A robot figure's see-through visor swings by hand from closed to 68° up and stays anywhere between. Its axis, x, runs through the centre of a head of radius 45 whose face rim rises to 45.9 and whose foam lens ring reaches y −43.9 at 14.7 mm from the lens's axis; at each temple a fixed stud offers a 5 mm shank, a 9 mm head with its underside at x 47.3, and two upright keys, 2 mm thick, out to radius 3.85, and a rubber ring of 8 mm bore and 1.5 mm cord lies round it on a seat at x 44.8. The visor has to cover a face that spans ±28.5° and be sprung over both rings at assembly, 60,000 times a year.

Smoked polycarbonate is clear enough for the camera and tough enough to be sprung open over the rings. The shell is part of a sphere, 48 outside and 46.2 inside, so it clears the face rim by 0.3 mm at every angle.

Each ear is a disc of radius 7 round its stud. Its 5.25 mm hole is counterbored down to x 47.3, where the stud's head holds it. The ear's inner face presses the 1.5 mm ring to about 1.2 mm, and that drag holds any position.

The stops need no extra piece. The hole has notches swept through 68°, and the stud's keys meet their ends.

A bevel inside the lower edge lets the closing visor ride onto the foam ring instead of catching it. The ears' holes and outer faces need one slide a side in the mould.

The model, in CadQuery:

```python
"""Visor."""

import math
import cadquery as cq

SKIN_DRAFT = 2
END_DRAFT = 1
SHUT_DRAFT = 3
VISOR_UP = 68
HEAD_R = 45
LOBE_R = 14.7
VISOR_R, VISOR_WALL, EAR_R = 48, 1.8, 7
VISOR_OUTLINE = [(3, 6.3), (-50, 32.5), (-50, -36), (-11.5, -7.5), (0, -6.9)]
EAR_STEP, EAR_SINK = [(-12.5, -8.8), (-7.2, -3), (-5.6, 1.5), (-7.5, 6.8), (-14, 13.2), (-24, 20.4)], 0.3  # the ears lie lower than the shield
STUD_HEAD_D, STUD_SEAT_X, STUD_D = 9, 47.3, 5
KEY_R = (2.4, 3.85)
KEY_THICK = 2


def tan(angle):
    return math.tan(math.radians(angle))


def polar(r, angle):
    return r * math.cos(math.radians(angle)), r * math.sin(math.radians(angle))


def dome(r, skirt):
    """A half sphere on the front side of y = 0, with a drafted skirt beyond that plane."""
    return (
        cq.Workplane("YZ")
        .moveTo(-r, 0)
        .threePointArc((-r * math.sqrt(0.5), -r * math.sqrt(0.5)), (0, -r))
        .lineTo(skirt, -r - skirt * tan(END_DRAFT))
        .lineTo(skirt, 0)
        .close()
        .revolve(360, (0, 0, 0), (1, 0, 0))
    )


def visor_outline():
    shield = cq.Workplane("YZ").polyline(VISOR_OUTLINE).close().extrude(VISOR_R + 25, both=True)
    return cq.Workplane("YZ").circle(EAR_R).extrude(VISOR_R + 25, both=True).union(shield)


def ear_zone():
    """All that lies behind the step between the shield and an ear."""
    (low_y, _), (high_y, _) = EAR_STEP[0], EAR_STEP[-1]
    outline = (
        cq.Workplane("YZ", origin=(VISOR_R - 24, 24 * tan(SKIN_DRAFT), 0))
        .moveTo(*EAR_STEP[0])
        .spline(EAR_STEP[1:], includeCurrent=True)
        .lineTo(high_y, 30)
        .lineTo(2 * EAR_R, 30)
        .lineTo(2 * EAR_R, -15)
        .lineTo(low_y, -15)
        .close()
        .val()
    )
    face = cq.Face.makeFromWires(outline, [])
    return cq.Workplane(obj=cq.Solid.extrudeLinear(face, cq.Vector(48, -48 * tan(SKIN_DRAFT), 0)))


def key_sector(r, angles, limits):
    """A sector about the visor's axis; angles rise from straight ahead."""
    a, b = angles
    start, middle, end = [(-y, z) for y, z in (polar(r, a), polar(r, (a + b) / 2), polar(r, b))]
    return (
        cq.Workplane("YZ", origin=(limits[0], 0, 0))
        .lineTo(*start)
        .threePointArc(middle, end)
        .close()
        .extrude(limits[1] - limits[0])
    )


def visor_eye():
    """The counterbored hole in an ear, with the notches in which the stud's keys run."""
    bore_r, seat_r = (STUD_D + 0.25) / 2, (STUD_HEAD_D + 0.3) / 2
    hole = (
        cq.Workplane("XZ")
        .polyline([
            (HEAD_R, 0),
            (HEAD_R, bore_r),
            (STUD_SEAT_X, bore_r),
            (STUD_SEAT_X, seat_r),
            (VISOR_R + 25, (STUD_HEAD_D + 0.9) / 2),
            (VISOR_R + 25, 0),
        ])
        .close()
        .revolve(360, (0, 0, 0), (1, 0, 0))
    )
    limits, reach = (HEAD_R, STUD_SEAT_X + 0.5), KEY_R[1] + 0.3
    keys = (
        cq.Workplane("YZ", origin=(limits[0], 0, 0))
        .rect(KEY_THICK, 2 * (reach + 1))
        .extrude(limits[1] - limits[0])
    )
    swept = keys.union(keys.rotate((0, 0, 0), (1, 0, 0), VISOR_UP))
    for a in (90, 270):
        swept = swept.union(key_sector(reach + 0.5, (a - VISOR_UP, a), limits))
    round_limit = (
        cq.Workplane("YZ", origin=(limits[0] - 1, 0, 0))
        .circle(reach)
        .extrude(limits[1] - limits[0] + 2)
    )
    return hole.union(swept.intersect(round_limit))


def visor_lead_in():
    """A bevel inside the lower edge, on which the visor rides onto the foam ring."""
    (y0, z0), (y1, z1), inner = *VISOR_OUTLINE[2:4], VISOR_R - VISOR_WALL
    up = cq.Vector(0, z0 - z1, y1 - y0).normalized()
    edge = up.dot(cq.Vector(0, y0, z0))
    cone = cq.Solid.makeCone(inner + 1.1, inner - 0.6, 5, up * (edge - 1), up)
    back = LOBE_R + 60 * tan(SHUT_DRAFT)
    lobe = (
        cq.Workplane("XY")
        .polyline([(-LOBE_R, -60), (LOBE_R, -60), (back, 0), (-back, 0)])
        .close()
        .extrude(-60)
    )
    return cq.Workplane(obj=cone).intersect(lobe)


ear = ear_zone().cut(dome(VISOR_R - EAR_SINK, EAR_R + 1))
eye = visor_eye()

visor = (
    dome(VISOR_R, EAR_R + 1)
    .cut(dome(VISOR_R - VISOR_WALL, EAR_R + 2))
    .intersect(visor_outline())
    .cut(ear)
    .cut(ear.mirror("YZ"))
    .cut(eye)
    .cut(eye.mirror("YZ"))
    .cut(visor_lead_in())
)

result = visor
```
